This part closes the far end of a flat vacuum valve body and serves as the stop for its mechanism. The body is a channel of 2.5 mm stainless 304 sheet, 135 × 22 mm inside with 2.5 mm corner radii. It is made as two half shells, which close round this part before they are welded. It ends 71 mm from the port's axis, which is the datum.

At each closing stroke a nose 8 mm wide and 3 mm thick, on the channel's centre, must be halted 59.5 mm from the datum. The carriage behind it runs on to 58.5 mm and must not touch. If the mechanism jams, the air cylinder can put 1,374 N on the nose (1,963 mm² at 7 bar). The outside air pushes inward with 297 N.

Pressure inside is 1e-10 mbar, so no narrow gap may face the vacuum. The body is baked at up to 200 °C with the valve shut and 250 °C with it open. Plan for 1,000 a year.

Two jobs pull apart here: the stop face must stand 11.5 mm inside the channel's end, yet a block filling the channel that deep would leave a long crevice along the sheet. So only a lip 1.5 mm thick touches the channel, at its very end. A weld from outside can fuse right through it.

The rest is a pad of 127 × 14 mm, 4 mm clear of the walls all round, so gas leaves freely. Its face lies at 59.5 mm and stops the nose, with 1 mm left to the carriage.

The lip also carries the jam load of 1,374 N. The thick pad spreads this along the lip, instead of leaving it all on the few millimetres beside the nose.

The blank is laser-cut from 15 mm plate, then milled on both faces and round the step. 304 matches the body it is welded to.

The model, in FreeCAD:

```python
"""End wall. Only its lip touches the channel, and the weld fuses right through that; the pad halts the nose.

z = 0 is the pad's face, 59.5 mm from the port's axis, and z points outward to the channel's end.
"""

import FreeCAD as App
import Part
from FreeCAD import Vector

BODY_W = 140
BODY_H = 27
WALL, BEND_R = 2.5, 2.5
INSIDE_W, INSIDE_H = BODY_W - 2 * WALL, BODY_H - 2 * WALL
END_T, END_LIP, END_RELIEF = 11.5, 1.5, 4


def rounded_plate(width, height, thickness, z=0):
    plate = Part.makeBox(width, height, thickness, Vector(-width / 2, -height / 2, z))
    corners = [e for e in plate.Edges if abs(e.Vertexes[0].Z - e.Vertexes[1].Z) > 0.1]
    return plate.makeFillet(BEND_R, corners)


def end_wall_pad():
    return rounded_plate(INSIDE_W - 2 * END_RELIEF, INSIDE_H - 2 * END_RELIEF, END_T)


lip = rounded_plate(INSIDE_W, INSIDE_H, END_LIP, END_T - END_LIP)

result = lip.fuse(end_wall_pad()).removeSplitter()
Part.show(result)
```
